This is the outer wall of the left track on a crawler that washes solar panels. It holds the outer ends of the axles and takes the pull of the carrying handle. x runs forward from the robot's middle, y left from its centreline, z up from the glass.

- Wall: inner face at y 319. The belt's outer edge is at y 300.
- Cross beams: faces at x ±305, z 60 to 140, M6 bolts at y 333, z 75 and 125. The lower rear one is the belt adjuster's screw.
- Deck underside at z 140. Two M5 handle screws at x ±62.5, y 332 pull up with 400 N together.
- Drive shaft, 12 mm, at x 240, z 75, in a flange bearing on the inner face. Its two M6 bolts, 48 mm apart, must float.
- Idler axle, M6, at x -238, z 75, sliding 7 mm each way. Tie bar, M6, at x 0, z 95.
- The brush head's lugs start at y 350.
- The belt meets a 25 mm step at x 265 and must get there first.

Spray and grit all day. We build 300 a year.

Everything here hangs on one flat wall with edges turned outward, so it is a laser-cut blank of 3 mm 5052 with three bends, powder coated.

The top edge becomes a ledge under the deck, out to y 344. The handle screws pull on it with 200 N each, 11.5 mm from the middle of the wall. Over a 40 mm strip that gives 200 × 11.5 / 60 = 38 MPa, well below the sheet's yield of about 190.

The two end flanges bolt to the beams and stop at y 348.5, short of the lugs. Their faces are 609.6 mm apart, which leaves 0.2 mm at each beam so that the skirt slides in.

The bearing bolts get 7 mm holes, so the unit can settle where the shaft holds it before it is tightened. The idler gets a slot with 14 mm of travel.

The lower edge is at z 23 in the middle and rises to z 40 at the ends. At 25 mm height it is at x 212, and the belt meets the step 53 mm sooner.

CAD program (CadQuery, mm):

```python
"""Left skirt."""

from math import cos, radians, sin
import cadquery as cq

LEFT = (0, 1, 0)
UP = (0, 0, 1)
CLEAR = {3: 3.4, 4: 4.5, 5: 5.5, 6: 6.6, 8: 9}  # ISO 273 medium
TUBE_W = 30
TUBE_H = 80
BEAM_X, BEAM_HALF, FRAME_Z, AXLE_Z = 320, 350, 100, 75
FRAME_IN = BEAM_X - TUBE_W / 2
FRAME_TOP = FRAME_Z + TUBE_H / 2
FRAME_BOTTOM = FRAME_Z - TUBE_H / 2
BLOCK_BOLT = FRAME_Z - AXLE_Z
BLOCK_BOLT_IN = 17
SKIRT_T, SKIRT_OUT, SKIRT_LOW, SKIRT_R = 3, 322, 23, 12
SKIRT_KNEE, SKIRT_END_Z = 200, 40  # its lower edge rises inside the track's ramps, so that the track meets a 30 mm step first
SKIRT_FIT, SKIRT_FLANGE, UNIT_HOLE = 0.2, 348.5, 7  # room between the beams and under the lugs; the flange unit floats on its bolts
SKIRT_IN, LEDGE_X, LEDGE_Y = SKIRT_OUT - SKIRT_T, 285, 344
HANDLE_Y = 332
HANDLE_SPAN = 125
DRIVE_X = 240
IDLER_X = -238
TENSION = 7
TIE_X, TIE_Z = 0, 95
SHOULDER = 16
FLANGE_BOLTS = 48


def polar(centre, r, angle):
    return centre[0] + r * cos(radians(angle)), centre[1] + r * sin(radians(angle))


def row(count, pitch):
    return [(k - (count - 1) / 2) * pitch for k in range(count)]


def flange(start, out, up, t, height, width):
    """A right-angled flange of inner radius t, from a point on the outer face where the bend begins."""
    centre = (0, 2 * t)
    return (
        cq.Workplane(cq.Plane(start, out, cq.Vector(out).cross(cq.Vector(up))))
        .moveTo(0, 0)
        .threePointArc(polar(centre, 2 * t, -45), (2 * t, 2 * t))
        .lineTo(2 * t, height)
        .lineTo(t, height)
        .lineTo(t, 2 * t)
        .threePointArc(polar(centre, t, -45), (0, t))
        .close()
        .extrude(width / 2, both=True)
    )


SKIRT_TOP = FRAME_TOP - 2 * SKIRT_T  # where the bend of its ledge begins
SKIRT_END = FRAME_IN - SKIRT_FIT
SKIRT_BOLTS = [(BEAM_HALF - BLOCK_BOLT_IN, FRAME_Z + z) for z in (-BLOCK_BOLT, BLOCK_BOLT)]

root, top = SKIRT_END - 2 * SKIRT_T, SKIRT_TOP - SKIRT_T
half = [(SKIRT_KNEE, SKIRT_LOW), (root, SKIRT_END_Z), (root, top), (LEDGE_X, top), (LEDGE_X, SKIRT_TOP)]

# web, with its lower corners rounded
plate = (
    cq.Workplane("XZ", origin=(0, SKIRT_OUT, 0))
    .polyline(half + [(-x, z) for x, z in half[::-1]])
    .close()
    .pushPoints([(TIE_X, TIE_Z)])
    .circle(CLEAR[6] / 2)
    .pushPoints([(DRIVE_X + x, AXLE_Z) for x in row(2, FLANGE_BOLTS)])
    .circle(UNIT_HOLE / 2)
    .pushPoints([(DRIVE_X, AXLE_Z)])
    .circle(SHOULDER / 2)
    .pushPoints([(IDLER_X, AXLE_Z)])
    .slot2D(2 * TENSION + CLEAR[6], CLEAR[6])
    .extrude(SKIRT_T)
    .edges("|Y")
    .filter(lambda e: e.Center().z < FRAME_BOTTOM)
    .fillet(SKIRT_R)
)

# ledge and end flanges
plate = plate.union(flange((0, SKIRT_IN, SKIRT_TOP), UP, LEFT, SKIRT_T, LEDGE_Y - SKIRT_IN, 2 * LEDGE_X))
for end in (-1, 1):
    plate = plate.union(
        flange((end * root, SKIRT_IN, (FRAME_BOTTOM + top) / 2), (end, 0, 0), LEFT, SKIRT_T, SKIRT_FLANGE - SKIRT_IN, top - FRAME_BOTTOM)
    )

# handle holes in the ledge, bolt holes through both end flanges
handle_holes = (
    cq.Workplane("XY", origin=(0, 0, FRAME_TOP))
    .pushPoints([(x, HANDLE_Y) for x in row(2, HANDLE_SPAN)])
    .circle(CLEAR[5] / 2)
    .extrude(-SKIRT_T)
)
bolt_holes = cq.Workplane("YZ").pushPoints(SKIRT_BOLTS).circle(CLEAR[6] / 2).extrude(SKIRT_END, both=True)

result = plate.cut(handle_holes).cut(bolt_holes)
```
